One sheet of a servo motor's stator. The welded stack is about 50 mm long and carries the winding and the magnetic field.

- Housing bore 76 mm; the stack is shrunk in and passes its heat through the fit.
- Rotor 36.3 mm in diameter, six poles, magnets covering 52° each, 0.8 T in the air gap, field at up to 200 Hz.
- Winding: nine coils, each with two sides 60° apart, one side per slot. A side is 54 wires of 0.75 mm, with film insulation round it. The wires are drawn in from the bore.
- A 4 mm pin in the housing at 270° reaches to 36 mm from the axis. It sets the stack's angle and takes 142 N.
- The outside must be welded without raising metal above the fit.
- 432,000 a year.

A field changing at 200 Hz needs thin, insulated sheet, and this number needs a press tool. I stamp it from 0.35 mm M270-35A, which comes coated.

Nine coils have 18 sides, so there are 18 slots. The teeth have parallel sides 3.6 mm wide. At a tooth pitch of 6.5 mm in the bore they carry 0.8 × 6.5 / 3.6 = 1.4 T, below saturation. The 6.5 mm ring behind the slots carries about 1 T, which leaves metal for the notch and weld grooves. Each slot has about 57 mm² for 24 mm² of copper and its insulation. The 2 mm opening lets the wires through.

The outside is 76.09 mm, for 0.09 mm of interference. The 37.2 mm bore leaves 0.45 mm to the rotor. Six grooves, 1 mm deep, keep the weld seams below the surface. The notch at 270° is 4.1 mm wide and clears the pin's tip by 0.2 mm.

The part in FreeCAD (millimetres):

```python
"""Stator lamination."""

from math import cos, radians, sin, tan

import FreeCAD as App
import Part
from FreeCAD import Vector

STATOR_FIT = 0.09
BODY = 84
STATOR_D = 76
STATOR_BORE = 37.2
SHEET = 0.35
SLOTS, TOOTH_W, SLOT_OPEN, SLOT_IN, SLOT_OUT, SLOT_R = 18, 3.6, 2, 19.7, 31.5, 3.05
SLOT_ANGLE = 360 / SLOTS
WELDS, WELD_R = 6, 1.5  # grooves for the stack's seams
PIN_D = 4
PIN_L = 6
PIN_PLAY = 0.1
KEY_PIN_ANGLE = 270
NOTCH_W, NOTCH_FLOOR, NOTCH_R = PIN_D + PIN_PLAY, BODY / 2 - PIN_L - 2 * PIN_PLAY, 0.3


def polar(r, angle):
    return Vector(r * cos(radians(angle)), r * sin(radians(angle)), 0)


def circle_of(r, count, start=0):
    return [polar(r, start + k * 360 / count) for k in range(count)]


WELD_PLACES = circle_of(STATOR_D / 2 + WELD_R / 3, WELDS, SLOT_ANGLE / 2)


def slot_half(x):
    """Half the width of a slot between parallel teeth, x from the axis."""
    half = radians(SLOT_ANGLE / 2)
    return x * tan(half) - TOOTH_W / 2 / cos(half)


def turned(shape, angle):
    return shape.rotated(Vector(0, 0, 0), Vector(0, 0, 1), angle)


def upright_edges(shape):
    return [e for e in shape.Edges if abs(e.CenterOfMass.z - SHEET / 2) < 0.01]


def slot_prism():
    half0, half1 = slot_half(SLOT_IN), slot_half(SLOT_OUT)
    outline = Part.makePolygon([
        Vector(SLOT_IN, -half0, 0),
        Vector(SLOT_OUT, -half1, 0),
        Vector(SLOT_OUT, half1, 0),
        Vector(SLOT_IN, half0, 0),
        Vector(SLOT_IN, -half0, 0),
    ])
    prism = Part.Face(outline).extrude(Vector(0, 0, SHEET))
    outer = [e for e in upright_edges(prism) if e.CenterOfMass.x > SLOT_OUT - 0.01]
    return prism.makeFillet(SLOT_R, outer)


# the cylinder's seam lies in the notch
disc = turned(Part.makeCylinder((STATOR_D + STATOR_FIT) / 2, SHEET), KEY_PIN_ANGLE)
bore = Part.makeCylinder(STATOR_BORE / 2, SHEET)

slot = slot_prism()
mouth = Part.makeBox(2 * SLOT_OPEN, SLOT_OPEN, SHEET, Vector(SLOT_IN - SLOT_OPEN, -SLOT_OPEN / 2, 0))
slots = [turned(s, k * SLOT_ANGLE) for k in range(SLOTS) for s in (slot, mouth)]

welds = [Part.makeCylinder(WELD_R, SHEET, p) for p in WELD_PLACES]

notch = Part.makeBox(PIN_L, NOTCH_W, SHEET, Vector(NOTCH_FLOOR, -NOTCH_W / 2, 0))
notch = turned(notch.makeFillet(NOTCH_R, upright_edges(notch)), KEY_PIN_ANGLE)

lamination = disc.cut([bore, notch] + slots + welds)

result = lamination
Part.show(result)
```
